- Swings a hand shear's upper blade from 26 degrees above level to almost level.
- Datum: pivot axis and the blade's rear face; u outward, v up.
- Blade: 60 high, u 80 to 1120; edge radius 6800, lowest at u 495, v -98. M12 screws 40 above the edge, u 600 ±100, ±300, ±480; a backing strip with M6 screws above it.
- Pivot: two 65 mm bushes, between thrust bearings 104 apart.
- Handle: 28 mm bar through u 763, v 75, dipping 7.1 degrees; hand at u 1500.
- Counterweight: 52 kg; slot 62 high, 32 wide, entered at u -331, v 156.
- Housing base: 47 below the pivot, 137 back.
- 12 mm lock pin; rubber buffers under tail and nose; a striker at u 177 to be pressed down.
- Blade force 5.3 kN at u 600, 5.1 at 1110. Thin sheet pushes sideways with 0.2 kN; the blade gap is 0.1.
- 300 yearly.

Sideways stiffness governs. A plain iron plate 28 thick and 160 high would bend 200 x 1110³ / (3 x 170 000 x 293 000) = 1.8 mm at the far end, against a gap of 0.1.

**Rib.** A rib along the rear face makes the arm 220 deep between about u 260 and 410, and tapers toward the nose. I estimate 0.3 mm per kN at u 1110, still to be tested.

**Material.** At mid-cut the hand needs 5.3 x 600 / 1500 = 2.1 kN, 0.9 m further out: 1.9 kNm, or about 60 MPa in the 83 mm high plate. It comes in jerks, so the iron is ductile. Sand casting gives rib, hub, handle lugs and tail in one piece.

**Tail.** It is cranked upward. A straight one would lie 137 x tan 26° = 67 below the pivot where the housing's base is only 47 below.

**Machining.** Blade seat, hub faces and bush bore are cut in one holding, which keeps the blade square to the pivot. A milled 45-degree ramp under the rib presses the striker.

CAD program (build123d, mm):

```python
"""Blade arm. Origin: on the pivot's axis, in the face that takes the blade; x is u and z is v."""

from math import copysign, cos, radians, sin, sqrt, tan
from build123d import *

DRAFT, POCKET_DRAFT, BLEND = 1, 1.5, 4  # degrees outside and in pockets, and the radius in inside corners
STOCK = 5
PAD_SLOPE = 45  # of the sides of low pads
TABLE_H = 750
BLADE_L = 1040
BLADE_H = 60
BLADE_SCREWS = (-480, -300, -100, 100, 300, 480)  # from the blade's middle
PIVOT_Z = 802
ARM_RAISED = 26
ARM_T, ARM_SKIN = 28, 2  # over the blade's seat
EDGE_R, EDGE_U, EDGE_V = 6800, 495, -98  # the cutting edge's arc and its lowest point
BLADE_U = 600
BLADE_HEEL, BLADE_TIP = BLADE_U - BLADE_L / 2, BLADE_U + BLADE_L / 2
BLADE_SCREW_RISE, BLADE_STANDS_OUT = 40, 15
STRIP_H = 18
STRIP_SCREWS, STRIP_TAP_DEEP = [105 + 245 * k for k in range(5)], 15
ARM_SEATS = [((-60, 60), (-60, 60)), ((60, BLADE_TIP + 60), (EDGE_V, 9))]  # u and v of what is milled in the blade's plane
BACK_R, BACK_ROOT = 5200, (-63, 61)  # the arm's upper edge
NOSE_U, NOSE_TOP, NOSE_R = 1169, 16, 50
TAIL_END, TAIL_TOP, TAIL_LOW = -464, 184, 128
TAIL_V = (TAIL_TOP + TAIL_LOW) / 2
KNEE_TOP, KNEE_LOW = -171, -204
BUMP, BUMP_R = (-94, -5), 25  # rests on a buffer when the arm is raised
EYE_R, HUB_D, HUB_L, SPIGOT_L = 58, 102, 104, 8
HUB_END = HUB_L + SPIGOT_L
ARM_RIB_LOW, ARM_RIB_T, ARM_RIB_END = -33, 16, 1050  # along the rear face
ARM_RIB_FOOT = [(ARM_RIB_END, 12, 5), (360, ARM_RIB_T, 1000), (150, 33, 500), (0, 33)]  # u, thickness and radius
ARM_RIB_CREST = [(0, 100), (70, 100, 40), (220, 220, 120), (500, 220, 600), (ARM_RIB_END, 56)]  # u, y and radius
ARM_HOIST = (360, 50)  # u and y of a thread through the rib, at which the bare arm hangs level
RAMP_US, RAMP_V, RAMP_Y, RAMP_SLOPE = (162, 192), -79, 42, 45  # a milled track under the rib presses the back fence's striker down
RAMP_FOOT_US, RAMP_CUT_US = ((RAMP_US[0] - more, RAMP_US[1] + more) for more in (6, 12))  # its foot on the arm's lower edge, and the cut across both
NIPPLE_Y, NIPPLE_V, NIPPLE_SEAT_D, NIPPLE_WAY = 52, 8, 14, 21
HANDLE_AT, HANDLE_LEAN = (763, 75), 7.1
HANDLE_D = 28
HANDLE_L = 813
LUGS, LUG_D, LUG_L = (54, 357), 46, 32
LUG_POSTS = (85, 35)  # from the handle's axis down into the arm
WEIGHT_SCREWS = (-370, -430)
COLLAR_D = 92
BUSH_D = 65
REAR_THRUST = (75, 100, 6)
SPIGOT_D = REAR_THRUST[0] - 0.1
BUSH_SINK = 2
BUSH_SINK_D = BUSH_D + 1
LOCK_X, LOCK_Z = -100, -6  # arm lock, from the pivot
PLUNGER_PIN = 12
PLUNGER_TRAVEL = 12
LOCK_HOLE_D, LOCK_HOLE_DEEP = PLUNGER_PIN + 2.5, PLUNGER_TRAVEL + 2  # the play takes up the tolerance of the arm's rest
PITCH = {3: 0.5, 5: 0.8, 6: 1, 8: 1.25, 10: 1.5, 12: 1.75, 16: 2, 20: 2.5}
FRONT = (0, -1, 0)
REAR = (0, 1, 0)
RIGHT = (1, 0, 0)
BELOW = (Align.CENTER, Align.CENTER, Align.MAX)


def facing(way, x, y, z):
    """A place whose z axis points that way."""
    return Plane(origin=(x, y, z), x_dir=REAR if way[0] else RIGHT, z_dir=way).location


def at_y(y):
    """The plane of an outline in x and z; a negative extrusion goes to the rear."""
    return Plane.XZ.offset(-y)


def block(xs, ys, zs, mode=Mode.ADD):
    with Locations((sum(xs) / 2, sum(ys) / 2, sum(zs) / 2)):
        Box(*(abs(b - a) for a, b in (xs, ys, zs)), mode=mode)


def drill(places, d, depth):
    with Locations(*places):
        Cylinder(d / 2, depth, align=BELOW, mode=Mode.SUBTRACT)


def tap(places, d, depth):
    """Blind threads, with the core drilled two pitches deeper."""
    drill(places, d, depth)
    drill(places, round(d - PITCH[d], 1), depth + 2 * PITCH[d])


def lead_in(places, d, size=1):
    with Locations(*places):
        Cone(d / 2 - size, d / 2 + size, 2 * size, align=BELOW, mode=Mode.SUBTRACT)


def round_corners(sketch, corners):
    """Fillets the sketch at each corner (x, y, radius)."""
    for x, y, radius in corners:
        fillet(sketch.vertices().sort_by_distance((x, y, 0))[0], radius)


def outline(plane, *corners):
    """A polygon on the plane; a corner (x, y, radius) is rounded."""
    points = [corner[:2] for corner in corners]
    if sum(a[0] * b[1] - a[1] * b[0] for a, b in zip(points, points[1:] + points[:1])) < 0:
        points.reverse()
    with BuildSketch(plane) as sketch:
        Polygon(*points, align=None)
        round_corners(sketch, [corner for corner in corners if len(corner) == 3])
    return sketch.sketch


def symmetric(*half):
    """The corners of a right half, followed by their mirror images."""
    return [*half, *[(-corner[0], *corner[1:]) for corner in reversed(half)]]


def oblong(plane, us, vs, radius=None):
    """A rectangle between two pairs of limits."""
    (u0, u1), (v0, v1) = us, vs
    return outline(plane, *[(u, v, radius) if radius else (u, v) for u, v in ((u0, v0), (u1, v0), (u1, v1), (u0, v1))])


def lean(height, angle=DRAFT):
    """How far a drafted wall falls back over this height."""
    return height * tan(radians(angle))


def drafted(sketch, *lengths, angle=DRAFT, edge=0):
    """The sketch drawn out by each length and narrowing as a pattern does; edge is the radius round the far ends."""
    plane = Plane(sketch.faces()[0])
    with BuildPart() as body:
        for face in sketch.faces():
            for length in lengths:
                with BuildPart() as half:
                    extrude(face, amount=length, dir=plane.z_dir)
                    draft(half.faces().filter_by(plane, reverse=True), plane, copysign(angle, length))
                    if edge:
                        fillet(half.faces().sort_by(Axis(plane.origin, plane.z_dir * length))[-1].edges(), edge)
    return body.part


def cast_boss(places, d, length, angle=POCKET_DRAFT):
    """Drafted rounds that reach back from their faces."""
    with Locations(*places):
        Cone(d / 2 + lean(length, angle), d / 2, length, align=BELOW)


def inside_corners(part):
    """The sharp hollow edges of a part."""
    sides, corners = {}, []
    for face in part.faces():
        for edge in face.edges():
            sides.setdefault(edge, []).append(face)
    for edge, faces in sides.items():
        first, second = faces[0].normal_at(edge @ 0.5), faces[-1].normal_at(edge @ 0.5)
        if first.get_angle(second) > 20 and part.solid().is_inside(edge @ 0.5 + (first - second).normalized() * 0.1):
            corners.append(edge)
    return corners


def on_blade(u, rise=0):
    """The point at u on the arc that runs `rise` above the cutting edge."""
    return u, EDGE_V + EDGE_R - sqrt((EDGE_R - rise) ** 2 - (u - EDGE_U) ** 2)


def turned(u, v, angle):
    return u * cos(radians(angle)) - v * sin(radians(angle)), u * sin(radians(angle)) + v * cos(radians(angle))


def blade_band(plane, low, high):
    """The outline between two arcs above the cutting edge, as long as the blade."""
    with BuildSketch(plane) as band:
        with BuildLine():
            first = RadiusArc(on_blade(BLADE_HEEL, low), on_blade(BLADE_TIP, low), low - EDGE_R)
            second = RadiusArc(on_blade(BLADE_TIP, high), on_blade(BLADE_HEEL, high), EDGE_R - high)
            Line(first @ 1, second @ 0)
            Line(second @ 1, first @ 0)
        make_face()
    return band.sketch


def along_blade(us, rise, y):
    return [facing(FRONT, u, y, on_blade(u, rise)[1]) for u in us]


HANDLE_PLACE = Pos(HANDLE_AT[0], ARM_T / 2, HANDLE_AT[1]) * Rot(0, 90 + HANDLE_LEAN, 0)  # on the arm
NIPPLE_PLACE = facing(RIGHT, HUB_D / 2 - 3, NIPPLE_Y, NIPPLE_V)  # on the arm
EYE_FLAT = [turned(x, z, -ARM_RAISED) for x, z in symmetric((40, TABLE_H - PIVOT_Z - 1), (40, -EYE_R - 30))]  # the arm slides in over the table on it


def arm_outline():
    """The arm with its tail, in the plane where its mould parts."""
    end = TAIL_END - STOCK
    heel, toe = on_blade(BLADE_HEEL, BLADE_STANDS_OUT), on_blade(NOSE_U, BLADE_STANDS_OUT)
    eye_start, eye_end = (-sqrt(EYE_R ** 2 - BUMP[1] ** 2), BUMP[1]), turned(0, -EYE_R, -9)
    with BuildSketch(at_y(ARM_T / 2)) as plate:
        with BuildLine():
            Polyline(BACK_ROOT, (KNEE_TOP, TAIL_TOP), (end, TAIL_TOP), (end, TAIL_LOW), (KNEE_LOW, TAIL_LOW), BUMP, eye_start)
            RadiusArc(eye_start, eye_end, -EYE_R)
            Line(eye_end, heel)
            RadiusArc(heel, toe, BLADE_STANDS_OUT - EDGE_R)
            Line(toe, (NOSE_U, NOSE_TOP))
            RadiusArc((NOSE_U, NOSE_TOP), BACK_ROOT, BACK_R)
        make_face()
        round_corners(plate, [(*BACK_ROOT, 70), (KNEE_TOP, TAIL_TOP, 80), (end, TAIL_TOP, 8), (end, TAIL_LOW, 8),
                              (KNEE_LOW, TAIL_LOW, 35), (*BUMP, BUMP_R), (*eye_start, 8), (NOSE_U, NOSE_TOP, NOSE_R)])
        Circle(EYE_R, arc_size=180, align=None)
        # Foot of the ramp
        add(oblong(Plane.XY, RAMP_FOOT_US, (RAMP_V - STOCK, ARM_RIB_LOW)))
        round_corners(plate, [(*on_blade(u, BLADE_STANDS_OUT), BLEND) for u in RAMP_FOOT_US])
        # Posts of the handle lugs
        for along, post in zip(LUGS, LUG_POSTS):
            place = Pos(*HANDLE_AT) * Rot(0, 0, -HANDLE_LEAN) * Pos(along, 0)
            with Locations(place):
                Rectangle(LUG_L, post, align=(Align.CENTER, Align.MAX))
            roots = [(place * Pos(side * LUG_L / 2, 16 - post)).position for side in (-1, 1)]
            round_corners(plate, [(root.X, root.Y, 8) for root in roots])
    return plate.sketch


def handle_lug():
    """One lug with the blend into its post; z is the handle's axis, and x points down the post."""
    with BuildPart() as lug:
        with BuildSketch() as section:
            Circle(LUG_D / 2)
            add(oblong(Plane.XY, (0, LUG_D / 2 + 5), (ARM_SKIN - ARM_T / 2, ARM_T / 2)))
            fillet(section.vertices().filter_by_position(Axis.X, 1, LUG_D / 2 - 1), 8)
        extrude(amount=LUG_L, both=True)
        add(drafted(oblong(Plane.XZ, (-LUG_D, LUG_D), (-LUG_L / 2, LUG_L / 2)), LUG_D, -LUG_D), mode=Mode.INTERSECT)
    return lug.part


def arm_rib():
    """It carries the cut's side thrust to the hub."""
    foot = outline(at_y(ARM_T), (0, ARM_RIB_LOW), (ARM_RIB_END, ARM_RIB_LOW, 5), *[(u, ARM_RIB_LOW + thick, *radius) for u, thick, *radius in ARM_RIB_FOOT])
    with BuildPart() as rib:
        add(drafted(foot, -max(corner[1] for corner in ARM_RIB_CREST)))
        extrude(outline(Plane.XY, (0, 0), *ARM_RIB_CREST, (ARM_RIB_END, 0)), amount=-HUB_D, mode=Mode.INTERSECT)
        fillet([edge for edge in rib.edges() if edge.bounding_box().min.Y > ARM_T + 1], 3)
    return rib.part


def on_ramp(v, stock=0):
    """The point of the ramp's slope at the height v."""
    return RAMP_Y + (v - RAMP_V) / tan(radians(RAMP_SLOPE)) + stock / sin(radians(RAMP_SLOPE)), v


def under_ramp():
    """y and v of the corners of what is milled off the ramp."""
    (end, top), low = on_ramp(ARM_RIB_LOW - 2), RAMP_V - 2 * STOCK
    return [(0, low), (0, RAMP_V), on_ramp(RAMP_V), (end, top), (end + 20, top), (end + 20, low)]


def arm_ramp():
    """The gusset under the rib as it is cast."""
    low, top = RAMP_V - STOCK, ARM_RIB_LOW + STOCK
    with BuildPart() as ramp:
        add(drafted(oblong(at_y(ARM_T / 2), RAMP_US, (low, top)), -HUB_L))
        extrude(outline(Plane.YZ, (0, low), on_ramp(low, STOCK), on_ramp(top, STOCK), (0, top)), amount=ARM_RIB_END, mode=Mode.INTERSECT)
    return ramp.part


def arm_casting():
    with BuildPart() as casting:
        add(drafted(arm_outline(), ARM_T / 2 - ARM_SKIN, -ARM_T / 2))
        # Hub, rib and ramp
        cast_boss([facing(REAR, 0, HUB_END + STOCK, 0)], HUB_D, HUB_END + STOCK - ARM_T, angle=DRAFT)
        add([arm_rib(), arm_ramp()])
        fillet([edge for edge in inside_corners(casting) if edge.center().Y > ARM_T - 1], BLEND)
        # Raised seats for the thrust bearing and the blade
        cast_boss([facing(FRONT, 0, -STOCK, 0)], COLLAR_D, STOCK + ARM_SKIN, angle=PAD_SLOPE)
        add(drafted(blade_band(at_y(ARM_SKIN), BLADE_STANDS_OUT + 4, BLADE_H + STRIP_H), STOCK + ARM_SKIN, angle=PAD_SLOPE))
        with Locations(*[HANDLE_PLACE * Pos(0, 0, along) for along in LUGS]):
            add(handle_lug())
        drill([facing(FRONT, 0, -STOCK, 0)], BUSH_D - 2 * STOCK, HUB_END + 2 * STOCK)
    return casting.part


lock_u, lock_v = turned(LOCK_X, LOCK_Z, -ARM_RAISED)
hub = [facing(REAR, 0, HUB_END, 0)]
with BuildPart() as arm:
    add(arm_casting())
    block((TAIL_END - 2 * STOCK, TAIL_END), (0, 2 * ARM_T), (TAIL_LOW - STOCK, TAIL_TOP + STOCK), Mode.SUBTRACT)
    for us, vs in ARM_SEATS:
        block(us, (-2 * STOCK, 0), vs, Mode.SUBTRACT)
    extrude(outline(Plane.XZ, *EYE_FLAT), amount=-2 * ARM_T, mode=Mode.SUBTRACT)
    extrude(outline(Plane.YZ.offset(RAMP_CUT_US[0]), *under_ramp()), amount=RAMP_CUT_US[1] - RAMP_CUT_US[0], mode=Mode.SUBTRACT)
    drill([HANDLE_PLACE * Pos(0, 0, HANDLE_L)], HANDLE_D, HANDLE_L)
    drill([HANDLE_PLACE * facing(FRONT, 0, -LUG_D / 2, along) for along in LUGS], 8, LUG_D / 2)
    # Spigot for the rear thrust bearing, bush seat 65 H7, room for the collar's step, and grease way
    drill([facing(FRONT, 0, HUB_END, 0)], 2 * EYE_R, STOCK)
    revolve(oblong(Plane.XY, (SPIGOT_D / 2, EYE_R), (HUB_L, HUB_END)), axis=Axis.Y, mode=Mode.SUBTRACT)
    drill(hub, BUSH_D, HUB_END)
    drill([facing(FRONT, 0, 0, 0)], BUSH_SINK_D, BUSH_SINK)
    lead_in(hub, BUSH_D, 0.5)
    drill([NIPPLE_PLACE * Pos(0, 0, STOCK)], NIPPLE_SEAT_D, STOCK)
    drill([NIPPLE_PLACE], 8, NIPPLE_WAY)
    drill(along_blade([BLADE_U + u for u in BLADE_SCREWS], BLADE_SCREW_RISE, 0), 12, ARM_T)
    tap(along_blade(STRIP_SCREWS, BLADE_H + STRIP_H / 2, 0), 6, STRIP_TAP_DEEP)
    drill([facing(REAR, u, ARM_T, TAIL_V) for u in WEIGHT_SCREWS], 12, ARM_T)
    drill([facing(REAR, lock_u, ARM_T, lock_v)], LOCK_HOLE_D, LOCK_HOLE_DEEP)
    drill([Pos(*ARM_HOIST, 0)], 12, -ARM_RIB_LOW)

result = arm.part
```
